A drone's data radio gives off 15 W and must be cooled by the slipstream. It should come out together with the lid over the electronics bay, on the right flank. Design that lid. Positions in mm: x aft of the propeller hub, z above it.

- Opening in the 1.5 skin: x = 249 to 395, z = −66 to 28, corners 8. The flank is doubly curved, and the lid should lie flush.
- A frame behind it takes four 2.9 screws at x = 270 and 374, z about 23.5 and −60.
- Finned heat sink: base 112 × 60 × 3, centred on x = 322, z = −19, fins along the airflow. It has four holes for 2.9 screws, 51 fore and aft of its centre and 18.75 above and below.
- Radio: 90 × 50 × 20, screwed to the sink's inner face.
- Rain and vibration. 20 a year.

The radio must touch the heat sink, and the sink must touch the air. The lid therefore carries the sink in a shallow outer tray, with a 91 × 51 mm window through which the radio reaches inward. Everything comes away after a strip of tape and four screws.

The tray is 113 × 61 mm, half a millimetre larger all round than the base, and 4 mm deep at its centre. Its front and rear ends slope up at about 34° and lead the air onto the fins. The base is flat and the flank is not, so at the upper front corner the base's edge stands about 4 mm proud of the skin, with a gap of up to 1 mm under it. The air meets a step there, which costs a little drag. Its floor is 1.6 mm thick, as is the rest of the lid.

Four bosses, 8 mm across, hold the sink's screws. They stand outside the window.

The lid is 0.7 mm smaller than the opening on every side and follows the flank's curve. Under each outer screw a small pad stands 0.6 mm proud to give the head a flat seat.

Left open, the window behind the sink and the 0.7 mm gap round the lid would let rain in to the electronics. The sink's whole rim is therefore bedded on the painted tray in neutral-cure silicone, which also fills the gap at the upper front corner. The radio's contact face stays clean; its four screws go in from outside, through the sink, and get a dab of silicone under their heads, as do the sink's own four. The gap round the lid is closed with weatherproof tape, over the lid's screw heads too but clear of the fins, which is peeled off before the four screws are drawn. One of the parachute's cords lies across the lid's upper front corner. It is lifted aside for this and laid back over the new tape, never under it. A bit of weak tape holds it there, off the fins, so that it can still tear free.

Tray, bosses and double curve in one piece, 20 times a year, suit sintered PA12, filled and painted.

The model, in build123d:

```python
"""Service cover. A ramped tray in it carries the heat sink; the radio stands in through the tray's window."""

import math
from bisect import bisect
from functools import cache
from itertools import accumulate
from build123d import *

HANDS = (-1, 1)  # left, right
BOND = 0.1  # epoxy line between shells, frames and ribs
CLEAR = {2.5: 2.9, 2.9: 3.4, 3: 3.4, 4: 4.5, 5: 5.5, 6: 6.6, 8: 9, 10: 11}
PILOT = {2.9: 2.2}
HULL = [
    (14, 50, -112, 31, -55, 1.9, 2.8), (24, 62, -124, 39, -55, 1.9, 2.8), (45, 72, -134, 44, -55, 1.9, 2.8),
    (130, 85, -151, 54, -52, 2.0, 2.8), (235, 95, -160, 70, -45, 2.1, 3.0), (410, 104, -160, 94, -35, 2.3, 3.2),
    (560, 108, -160, 105, -25, 2.6, 3.2), (700, 108, -160, 103, -20, 2.6, 3.2), (780, 107, -155, 97, -18, 2.6, 3.0),
    (875, 105, -140, 88, -16, 2.5, 2.7), (1000, 99, -125, 79, -15, 2.4, 2.4), (1180, 86, -108, 70, -15, 2.2, 2.2),
    (1330, 72, -93, 59, -15, 2.1, 2.1), (1500, 54, -77, 48, -12, 2.0, 2.0), (1650, 38, -71, 34, -9, 2.0, 1.8),
    (1790, 23, -69, 18, -8, 2.0, 1.6), (1870, 14, -65, 7, -8, 2.0, 1.6)]
HULL_STEP = 30
HULL_DRAFT = 1.5
SHELL_T = 1.5
PRINT_T = 1.6
LINER = SHELL_T + BOND
ROUTER_R = 8
SERVICE_BAY, SERVICE_SCREWS = (249, 395, -66, 28), ((270, 51), (374, 57), (270, 100), (374, 102.5))  # in the right shell
SINK_AT = (322, 78)
SINK_BASE = (112, 60, 3)
SINK_RECESS = 4
RADIO = (90, 50, 20)
RADIO_SCREWS, SINK_SCREWS = ([(way * x, hand * 18.75) for way in HANDS for hand in HANDS] for x in (38, 51))


def polar(r, degrees):
    return r * math.cos(math.radians(degrees)), r * math.sin(math.radians(degrees))


def facing(origin, z, x=None):
    return Plane(origin, x_dir=x, z_dir=z).location


def side(y):
    """A plate drawn in X and Z, from y towards the left."""
    return Pos(0, y, 0) * Plane.XZ.location


def point(place, x=0, y=0, z=0):
    return (place * Pos(x, y, z)).position


def rod(a, b, d):
    a, b = Vector(a), Vector(b)
    return Solid.make_cylinder(d / 2, (b - a).length, Plane(a, z_dir=b - a))


def peg(place, d, z0, z1):
    return rod(point(place, z=z0), point(place, z=z1), d)


def outline(points, radius=0):
    face = Face(Wire.make_polygon([(*p, 0) for p in points]))
    face = face if face.normal_at().Z > 0 else -face
    return face.fillet_2d(radius, face.vertices()) if radius else face


def prism(face, y0, y1):
    """A side view drawn through from y0 to y1."""
    return Solid.extrude(side(y0) * face, (0, y1 - y0, 0))


def cut(*tools):
    add(list(tools), mode=Mode.SUBTRACT)


def trim(tool):
    add(tool, mode=Mode.INTERSECT)


def blend(table, x):
    """The row of a table at x, on curves that pass through its rows and never overshoot them."""
    xs = [r[0] for r in table]
    k = min(max(bisect(xs, x) - 1, 0), len(xs) - 2)
    rate = lambda i: [(b - a) / (xs[i + 1] - xs[i]) for a, b in zip(table[i], table[i + 1])]
    slope = lambda i: [2 * p * q / (p + q) if p * q > 0 else 0 for p, q in zip(rate(max(i - 1, 0)), rate(min(i, len(xs) - 2)))]
    h = xs[k + 1] - xs[k]
    t = (x - xs[k]) / h
    return [(1 + 2 * t) * (1 - t) ** 2 * a + t * (1 - t) ** 2 * h * p + t * t * (3 - 2 * t) * b + t * t * (t - 1) * h * q
            for a, b, p, q in zip(table[k], table[k + 1], slope(k), slope(k + 1))]


def shifted(points, by):
    """A curve moved to its left by a wall's thickness."""
    out = []
    for k, (u, v) in enumerate(points):
        (a, b), (c, d) = points[max(k - 1, 0)], points[min(k + 1, len(points) - 1)]
        step = by / math.hypot(c - a, d - b)
        out.append((u - (d - b) * step, v + (c - a) * step))
    return out


@cache
def flank(x, inset=0):
    """The right side of the fuselage at x as (y, z) points from keel to spine, with draft from the centre seam."""
    _, half, keel, spine, mid, above, below = blend(HULL, x)
    lean, points = math.tan(math.radians(HULL_DRAFT)), []
    for rise, power, turns in ((keel - mid, below, range(100, 0, -1)), (spine - mid, above, range(101))):
        for k in turns:
            c, s = polar(1, 0.9 * k)
            y = half * c ** (2 / power) if k < 100 else 0
            points.append((y, mid + (rise - math.copysign(lean * y, rise)) * s ** (2 / power)))
    points = shifted(points, inset)
    return [(0, points[0][1]), *points[1:-1], (0, points[-1][1])]


def section(x, inset=0):
    points = [Vector(x, *p) for p in flank(x, inset)]
    run = [0, *accumulate((b - a).length for a, b in zip(points, points[1:]))]
    spots = [(bisect(run, s := run[-1] * k / 18) - 1, s) for k in range(1, 18)]
    between = [points[i] + (points[i + 1] - points[i]) * ((s - run[i]) / (run[i + 1] - run[i])) for i, s in spots]
    y, z = polar(run[-1] / 18, HULL_DRAFT)
    edge = Edge.make_spline([points[0], *between, points[-1]], [(0, y, z), (0, -y, z)], parameters=list(range(19)), scale=False)
    return Wire([edge, edge.mirror(Plane.XZ)])


@cache
def hull(x0, x1, inset=0, step=HULL_STEP):
    count = max(round((x1 - x0) / step), 2)
    return Solid.make_loft([section(x0 + (x1 - x0) * k / count, inset) for k in range(count + 1)])


def on_skin(x, degrees):
    """A place on the skin at x, so many degrees round from the spine to the right; Z points out, X aft."""
    def spot(x, turn):
        mid, points = blend(HULL, x)[4], flank(x)[::-1]
        angles = [math.degrees(math.atan2(y, z - mid)) for y, z in points]
        k = bisect(angles, turn)
        a, b = (Vector(x, *p) for p in points[k - 1:k + 1])
        return a + (b - a) * ((turn - angles[k - 1]) / (angles[k] - angles[k - 1]))
    turn, hand = (degrees, 1) if degrees < 180 else (360 - degrees, -1)
    aft = spot(x + 3, turn) - spot(x - 3, turn)
    out = aft.cross(spot(x, turn + 2) - spot(x, turn - 2))
    at, out, aft = (Vector(v.X, hand * v.Y, v.Z) for v in (spot(x, turn), out, aft))
    return facing(at, out, aft)


def service_bay(grow_x, grow_z):
    """The opening through which board and radio are changed."""
    x0, x1, z0, z1 = (v + by for v, by in zip(SERVICE_BAY, (-grow_x, grow_x, -grow_z, grow_z)))
    return prism(outline([(x0, z0), (x1, z0), (x1, z1), (x0, z1)], ROUTER_R), 40, 150)


PAD = 0.6  # screw seats stand proud of the skin
SINK_OUT = point(on_skin(*SINK_AT), z=1) - point(on_skin(*SINK_AT))
SINK = facing(point(on_skin(*SINK_AT), z=-SINK_RECESS), SINK_OUT, (SINK_OUT.Y, -SINK_OUT.X, 0))  # its fins lie level


def make_box(length, width, height, radius=3):
    """The case of a bought unit, standing on z = 0."""
    with BuildPart() as part:
        Box(length, width, height, align=(Align.CENTER, Align.CENTER, Align.MIN))
        fillet(part.edges().filter_by(Axis.Z), radius)
    return part.part


(x0, x1), places = SERVICE_BAY[:2], [on_skin(*at) for at in SERVICE_SCREWS]
half, wide, ramp = SINK_BASE[0] / 2 + 0.5, SINK_BASE[1] / 2 + 0.5, 6
tray = lambda by: SINK * prism(outline([(-half - by, -by), (half + by, -by), (half + by + 2 * ramp, 2 * SINK_RECESS - by), (-half - by - 2 * ramp, 2 * SINK_RECESS - by)]),
                               -wide - by, wide + by)
with BuildPart() as part:
    add(service_bay(-0.7, -0.7))
    cut(hull(x0 - 10, x1 + 10, LINER))
    add([tray(PRINT_T), *(peg(SINK * Pos(*at), 8, -8, 0) for at in SINK_SCREWS)])
    trim(hull(x0 - 11, x1 + 11))
    add([peg(place, 8, -1, PAD) for place in places])
    cut(tray(0), SINK * Pos(0, 0, -10) * make_box(RADIO[0] + 1, RADIO[1] + 1, 11))  # the sink's rim is bedded in silicone round this window
    cut(*(peg(place, CLEAR[2.9], -4, 2) for place in places), *(peg(SINK * Pos(*at), PILOT[2.9], -8, 0) for at in SINK_SCREWS))

result = part.part
```
